A camera behind the last section of a demolition arm watches the grapple, and this part carries its mounting plate; ten are needed a year. The plate, 140 wide and 8 thick, stands square to the arm with its upper edge 115 mm above the camera's axis, and the arm's flat back runs 260 mm above that axis at the plate, closing on it by 1° towards the grapple. On the side where the stalk must stand, the camera has a 65 mm flange radius, a body of 47 mm radius and 172 mm length, and a plug on its centreline, 30 mm from the plate, whose cable leaves towards the arm. Camera and plate weigh 3.2 kg, and blows to the arm shake them with up to 10 g.

Shaking makes 3.2 × 9.81 × 10 = 314 N. Sideways, about 350 mm from the foot along the stalk, that is 110 N m. The stalk's own 1.8 kg, centred about 175 mm from the foot, adds 177 N and so 31 N m: 141 N m in all. A flat bar of 20 mm S355, some 33 mm wide, has a section modulus of 2,200 mm³ against it: 64 MPa. One laser-cut plate is therefore enough, with no tube or gusset.

Its end meets the camera plate over 32 mm, from 72 to 104 mm above the camera's axis. That is outside the 65 mm flange and 25 mm clear of the body. The bar then slants to a 55 mm long foot on the arm's back.

It stands 25 to 45 mm to one side of the camera's middle, so the plug and its cable pass beside it. Both ends are welded.

The model, in FreeCAD:

```python
"""Camera stalk.

The origin is the pivot of the arm's last section, in the camera's middle plane: x runs towards the grapple, y up from the camera to the arm.
The camera's axis meets its plate at STICK_CAMERA, z = 0.
"""

import FreeCAD as App
import Part
from FreeCAD import Vector

LUG_T = 20
STICK_BACK = [(75, -55), (250, -40), (1390, -60), (1570, -53)]
STICK_CAMERA = (545, -305)


def pad(points, low, high):
    """Extrudes an outline of corners (x, y) or filleted corners (x, y, r) from low to high."""
    corners = [Vector(p[0], p[1], low) for p in points]
    solid = Part.Face(Part.makePolygon(corners + corners[:1])).extrude(Vector(0, 0, high - low))
    for p in points:
        if len(p) > 2:
            middle = Vector(p[0], p[1], (low + high) / 2)
            edges = [e for e in solid.Edges if e.CenterOfMass.distanceToPoint(middle) < 0.01]
            solid = solid.makeFillet(p[2], edges)
    return solid


def on_edge(edge, x):
    a, b = next((a, b) for a, b in zip(edge, edge[1:]) if min(a[0], b[0]) <= x <= max(a[0], b[0]))
    return (x, a[1] + (b[1] - a[1]) * (x - a[0]) / (b[0] - a[0]))


def make_camera_stalk():
    x, y = STICK_CAMERA
    return pad([on_edge(STICK_BACK, 815), on_edge(STICK_BACK, 870), (x + 70, y + 72, 30), (x, y + 72), (x, y + 104), (x + 60, y + 104, 10)], -45, LUG_T - 45)


result = make_camera_stalk()
Part.show(result)
```
